An upright ball screw is held axially at its top. This part steadies its foot, and must let the screw lengthen as it warms.

The datum is the screw's axis and the shoulder at the lower end of its 25 mm track.

- Bearing: 6004, 42 mm outside and 12 mm wide, directly below the shoulder.
- A retainer plate closes the bearing from below, with a 36 mm bore and four M4 screws on a 39 mm square.
- Mounting face: a flat upright aluminium plate, 25.5 mm behind the axis.
- Guide blocks pass 48 mm to either side. A slide passes 44.5 mm in front.
- A rubber ring, 25.6 mm inside and 39 mm outside, sits on top and stops the nut. Worst blow: 4.8 kN downward.
- The screw is 437 mm long between its bearings and may run 20 K warmer than its frame.
- 120 a year.

Thermal growth is 437 x 11.5 x 10⁻⁶ x 20 = 0.10 mm. I make the bearing seat 12.9 mm deep for a 12 mm bearing, which leaves 0.2 mm below for this growth and 0.7 mm above.

The body is a block of 86 x 51 x 20 mm, milled from 6061 plate. At this quantity that is cheaper than a casting, and the bearing seat is bored anyway. The block clears the guide blocks by 5 mm a side.

The 42 mm seat opens downward and has a small lead-in. Above it a 32 mm hole passes the screw and leaves a roof 7.1 mm thick, which carries the rubber ring. A 4.8 kN blow shears that roof at about 5 MPa.

Two M6 screws, 66 mm apart, pass through from the front in counterbores 13 mm deep. Friction alone may not hold the full blow; in shear the screws see about 120 MPa. The blow also tips the block, and 4,800 x 25.5 / 10 = 12.2 kN on the pair adds about 300 MPa of pull, which class 8.8 screws bear. Four blind M4 threads below take the retainer.

The blow also sets the room above the bearing. If friction gives way, the block slips 0.3 mm in its 6.6 mm holes before the screws stop it, or 0.6 mm at worst. With only 0.2 mm above, as below, the roof would land on the bearing first, and the bearing would take part of the blow. The 0.7 mm keeps the roof clear of it by 0.1 mm even at worst.

The part in CadQuery (millimetres):

```python
"""Lower support. Its bearing floats between the roof of its seat and the retainer.

The origin is on the screw's axis in the block's top face, 7.8 mm above the screw's shoulder; z points up and y to the mounting face.
"""

import cadquery as cq

SIDES = (-1, 1)
PITCH = {3: 0.5, 4: 0.7, 5: 0.8, 6: 1, 8: 1.25, 12: 1.75, 24: 3}
CORE = {3: 2.5, 4: 3.3, 5: 4.2, 6: 5, 8: 6.8, 12: 10.2, 24: 21}
CLEAR = {3: 3.4, 4: 4.5, 5: 5.5, 6: 6.6, 8: 9, 12: 13.5}
COUNTERBORE = {5: 10, 6: 11, 8: 14}
LEAD_IN = 0.5
BEARING_6004 = (20, 42, 12, 27)
SCREW_Y = -25.5
SUPPORT_HALF = 43
SUPPORT_SCREW_X = 33
SUPPORT_SINK = 13
LOWER_H = 20
SUPPORT_BORE = 32
FLOAT, DROP = 0.2, 0.7  # room below and above the bearing; a blow may slip the block 0.6 down in its screw holes
RETAINER_HOLES = 39


def tap(body, face, pitch, d, depth):
    """Blind threads, drilled three pitches deeper."""
    for diameter, deep in ((d, depth), (CORE[d], depth + 3 * PITCH[d])):
        body = (
            body.faces(face)
            .workplane(origin=(0, 0, 0))
            .rect(pitch, pitch, forConstruction=True)
            .vertices()
            .hole(diameter, deep)
        )
    return body


def seat(body, face, d, depth):
    """A bore with a lead-in at its mouth."""
    return (
        body.faces(face)
        .workplane(origin=(0, 0, 0))
        .hole(d, depth)
        .faces(face)
        .edges("%CIRCLE")
        .chamfer(LEAD_IN)
    )


support = cq.Workplane("XY").box(2 * SUPPORT_HALF, -2 * SCREW_Y, LOWER_H).translate((0, 0, -LOWER_H / 2))
support = seat(support, "<Z", BEARING_6004[1], BEARING_6004[2] + FLOAT + DROP)
support = support.faces("<Z").workplane(origin=(0, 0, 0)).hole(SUPPORT_BORE)
support = tap(support, "<Z", RETAINER_HOLES, 4, 10)
support = (
    support.faces("<Y")
    .workplane(origin=(0, SCREW_Y, -LOWER_H / 2))
    .pushPoints([(s * SUPPORT_SCREW_X, 0) for s in SIDES])
    .cboreHole(CLEAR[6], COUNTERBORE[6], SUPPORT_SINK)
)

result = support
```
